A sensor with an M30 x 1.5 thread is clamped in a steel bracket by brass nuts, 36 mm across flats, and the machine shakes. Design the washer that sits between one nut and the bracket and stops the right-hand nut from working loose by gripping both faces.

It slides over the 30 mm thread. The nut's face is countersunk to 30.4 mm diameter and the bracket's hole is 30.5 mm, so there is nothing to grip inside those. Clamp force is 25 kN at worst. Keep it within 45 mm diameter and 4 mm of height before tightening, since height eats into the sensor's adjustment. Coolant reaches it. Yearly need: 100,000.

To bite brass and steel the edges must be harder than both, so the washer is C45 strip, 1 mm thick, stamped in a progressive die, hardened, tempered and coated with zinc flake. Electroplated zinc would bring in hydrogen, which can crack hardened teeth under load.

A ring of 41/37 mm carries ten T-shaped teeth pointing inwards to a 30.6 mm bore, which clears the thread. The two sides of each tooth are bent 35° in opposite directions, so one radial edge meets the nut and the other the bracket. Plain bends are easier to stamp than a twist. The edges lie 15.6 to 17.3 mm from the axis, outside the nut's countersink and the bracket's hole.

Each side rises 0.96 mm, for a free height of 2.9 mm. Pressed flat, the teeth are about 7.56 x 1.7 mm each, 128 mm² in all, so 25 kN puts 195 MPa on the brass. The stems are 1.8 mm wide with 0.4 mm root radii, which ease the stress where the teeth join the ring.

CAD program (build123d, mm):

```python
"""Toothed washer. Internal teeth, each set like a propeller: its two radial edges bite the two faces, against the way a right-hand nut comes loose."""

from math import hypot
from build123d import *

WASHER_D = 41
WASHER_T = 1
WASHER_BORE, ROOT_D, TEETH, STEM_W, ROOT_R = 30.6, 37, 10, 1.8, 0.4
TOOTH_L = 1.7
TOOTH_BEND_AT = 1.4
TOOTH_TIP = 1.2
TOOTH_BEND = 35
TOOTH_R = 1.5


def washer_blank(reach):
    """The flat ring with its T-shaped teeth, which reach so far to each side of their stems."""
    with BuildSketch() as blank:
        Circle(WASHER_D / 2)
        Circle(ROOT_D / 2, mode=Mode.SUBTRACT)
        with PolarLocations(WASHER_BORE / 2, TEETH):
            Rectangle((ROOT_D - WASHER_BORE) / 2 + ROOT_R, STEM_W, align=(Align.MIN, Align.CENTER))
            Rectangle(TOOTH_L, 2 * reach, align=(Align.MIN, Align.CENTER))
        roots = ROOT_D / 2, hypot(WASHER_BORE / 2 + TOOTH_L, STEM_W / 2)
        fillet([v for v in blank.vertices() if any(abs(hypot(v.X, v.Y) - r) < 0.005 for r in roots)], ROOT_R)
    return blank.sketch


with BuildPart() as wing:
    with BuildSketch(Plane.YZ.offset(WASHER_BORE / 2)):
        with BuildLine():
            bend = JernArc((-TOOTH_BEND_AT, WASHER_T / 2), (-1, 0), TOOTH_R + WASHER_T / 2, -TOOTH_BEND)
            PolarLine(bend @ 1, TOOTH_TIP, direction=bend % 1)
        trace(line_width=WASHER_T)
    extrude(amount=TOOTH_L, dir=(1, 0, 0))
with BuildPart() as washer:
    extrude(washer_blank(TOOTH_BEND_AT), amount=WASHER_T)
    with PolarLocations(0, TEETH):  # a tooth's sides are bent opposite ways, in place of a twist
        add(wing.part)
        add(wing.part.rotate(Axis((0, 0, WASHER_T / 2), (1, 0, 0)), 180))

result = washer.part
```
